The turning table holds the customer's fixture and carries 700 A of weld current. Datum: its axis and zero line. Work of 500 kg tips it with up to 2.9 kN m; peak torque is 4,900 N m.

It rests on an insulating ring, Ø152 to Ø384. Twelve bolts on Ø360, from 15°, pull 9 kN each. Each stands in an insulating sleeve of Ø16 with a cup of Ø27.8, 18.5 mm high with its cap, that must end below the face. Four insulating pegs, Ø24 on Ø300 from 60°, rise 11.6 mm above the ring. A brass contact ring enters the centre with Ø59.96 and is held from below by six M8 screws on Ø80, 13 mm deep.

Fixtures need M16 threads, four on Ø200 and two on Ø350, from 0°, and two Ø16 dowels on Ø350 at 90° and 270°. Nothing may reach the insulation from above. A setting blade finds zero under the rim.

Current enters through the bare face, so the table can't be painted. It is C45, plasma cut, machined all over and oiled.

The bolt cups set the thickness. Counterbores 19 mm deep keep the caps 0.5 mm below the face, and in a 25 mm plate 6 mm remains under each cup: 9,000 N / (π × 28 × 6) = 17 MPa in shear. Tipping adds about 2.7 kN to the worst bolt, well below its 9 kN, so the joint stays shut.

The pegs sit in blind holes with 0.02 mm of play. At the peak each takes 4,900 / (4 × 0.15) = 8.2 kN.

All fixture holes are blind, so no bolt or spatter gets through to the insulation. The M16 threads are 18 mm deep in flat-bottomed holes of 22 mm, which leaves 3 mm of steel; the dowel holes are 16 mm deep. An ordinary Ø14 drill has a point 4.2 mm long and would break through if it went to 22 mm at full diameter, so it stops with its point at 22 mm and an end mill finishes the floor.

A diameter of 500 mm leaves a rim outside the bolts. Underneath it a groove 3 mm wide marks zero. The upper edge has a 1 mm chamfer.

The model, in FreeCAD:

```python
"""Table. Its axis is z and its zero line is +x; its underside lies at z = 58 and its face at z = 83."""

import math
import FreeCAD as App
import Part
from FreeCAD import Vector


def circle_of(count, diameter, start=0, centre=(0, 0)):
    """Evenly spaced places on a pitch circle."""
    angles = [math.radians(start + 360 * k / count) for k in range(count)]
    return [(centre[0] + diameter / 2 * math.cos(a), centre[1] + diameter / 2 * math.sin(a)) for a in angles]


LEAD_IN = 1
EDGE_BREAK = 0.4  # milled on the edges that a hand meets
TAP_DRILL = {3: 2.5, 4: 3.3, 5: 4.2, 6: 5, 8: 6.8, 10: 8.5, 12: 10.2, 16: 14, 20: 17.5}
OUTPUT_Z = 31
HUB_THICK = 25
HUB_Z = OUTPUT_Z + HUB_THICK
LOAD_CIRCLE = 360
MARK_WIDTH = 3
MARK_DEPTH = 2
TABLE_MARK = 222
TABLE_D, TABLE_THICK, TABLE_BORE, TABLE_PHASE, TABLE_COUNTERBORE = 500, 25, 60, 15, (28, 19)
INSULATION = 2
TABLE_Z = HUB_Z + INSULATION
TABLE_FACE = TABLE_Z + TABLE_THICK
TABLE_BOLTS = circle_of(12, LOAD_CIRCLE, TABLE_PHASE)
FIXTURE_THREADS, FIXTURE_DOWELS, FIXTURE_D = circle_of(4, 200) + circle_of(2, 350), circle_of(2, 350, 90), 16
FIXTURE_THREAD, FIXTURE_DOWEL_DEPTH = (FIXTURE_D, 18, 22), 16  # blind, so that no bolt or spatter reaches the insulation
COLLAR_HOLE = 16.2
PEG_CIRCLE = 300
PEG_D = 24
PEG_PLAY = 0.02
PEG_DEPTH = 12
TABLE_PEGS = circle_of(4, PEG_CIRCLE, 45 + TABLE_PHASE)
RING_SCREWS = circle_of(6, 80)
RING_THREAD = (8, 15.5, 19.5)


def section(points):
    """The half section of a round piece, from (diameter, z)."""
    corners = [Vector(0, d / 2, z) for d, z in points]
    return Part.Face(Part.makePolygon(corners + corners[:1]))


def blind(body, places, z, diameter, depth, way=-1):
    """Flat-bottomed holes from the level z, downward or upward."""
    return body.cut([Part.makeCylinder(diameter / 2, depth, Vector(x, y, z), Vector(0, 0, way)) for x, y in places])


def through(body, places, diameter):
    """Holes through the table, along z."""
    return blind(body, places, TABLE_FACE, diameter, TABLE_THICK)


def tapped(body, places, z, thread, way=-1):
    """Blind threads, with the tap drill's hole beyond them."""
    size, depth, drilled = thread
    body = blind(body, places, z, size, depth, way)
    return blind(body, places, z, TAP_DRILL[size], drilled, way)


def mouths(body, places, z, diameter):
    """Breaks the edges of holes that run down from z."""
    return body.cut([
        Part.makeCone(diameter / 2 + EDGE_BREAK, diameter / 2, EDGE_BREAK, Vector(x, y, z), Vector(0, 0, -1))
        for x, y in places
    ])


def zero_mark(start, rim, z):
    """A groove in the face that looks down from z, out to the rim. One flank lies on the centre line."""
    end = rim + MARK_WIDTH
    a, b = Vector(start, 0, z), Vector(start, -MARK_WIDTH, z)
    c, d = Vector(end, -MARK_WIDTH, z), Vector(end, 0, z)
    nose = Part.Arc(a, Vector(start - MARK_WIDTH / 2, -MARK_WIDTH / 2, z), b).toShape()
    sides = [Part.makeLine(b, c), Part.makeLine(c, d), Part.makeLine(d, a)]
    return Part.Face(Part.Wire([nose] + sides))


table = section([
    (TABLE_BORE + 2 * LEAD_IN, TABLE_Z),
    (TABLE_D - 2 * EDGE_BREAK, TABLE_Z),
    (TABLE_D, TABLE_Z + EDGE_BREAK),
    (TABLE_D, TABLE_FACE - LEAD_IN),
    (TABLE_D - 2 * LEAD_IN, TABLE_FACE),
    (TABLE_BORE + 2 * EDGE_BREAK, TABLE_FACE),
    (TABLE_BORE, TABLE_FACE - EDGE_BREAK),
    (TABLE_BORE, TABLE_Z + LEAD_IN),
]).revolve(Vector(0, 0, 0), Vector(0, 0, 1), 360)
table = through(table, TABLE_BOLTS, COLLAR_HOLE)
table = blind(table, TABLE_BOLTS, TABLE_FACE, *TABLE_COUNTERBORE)
table = tapped(table, FIXTURE_THREADS, TABLE_FACE, FIXTURE_THREAD)
table = blind(table, FIXTURE_DOWELS, TABLE_FACE, FIXTURE_D, FIXTURE_DOWEL_DEPTH)
table = mouths(table, TABLE_BOLTS, TABLE_FACE, TABLE_COUNTERBORE[0])
table = mouths(table, FIXTURE_THREADS + FIXTURE_DOWELS, TABLE_FACE, FIXTURE_D)
table = tapped(table, RING_SCREWS, TABLE_Z, RING_THREAD, 1)
table = blind(table, TABLE_PEGS, TABLE_Z, PEG_D + PEG_PLAY, PEG_DEPTH, 1)
table = table.cut(zero_mark(TABLE_MARK, TABLE_D / 2, TABLE_Z).extrude(Vector(0, 0, MARK_DEPTH)))

result = table
Part.show(result)
```
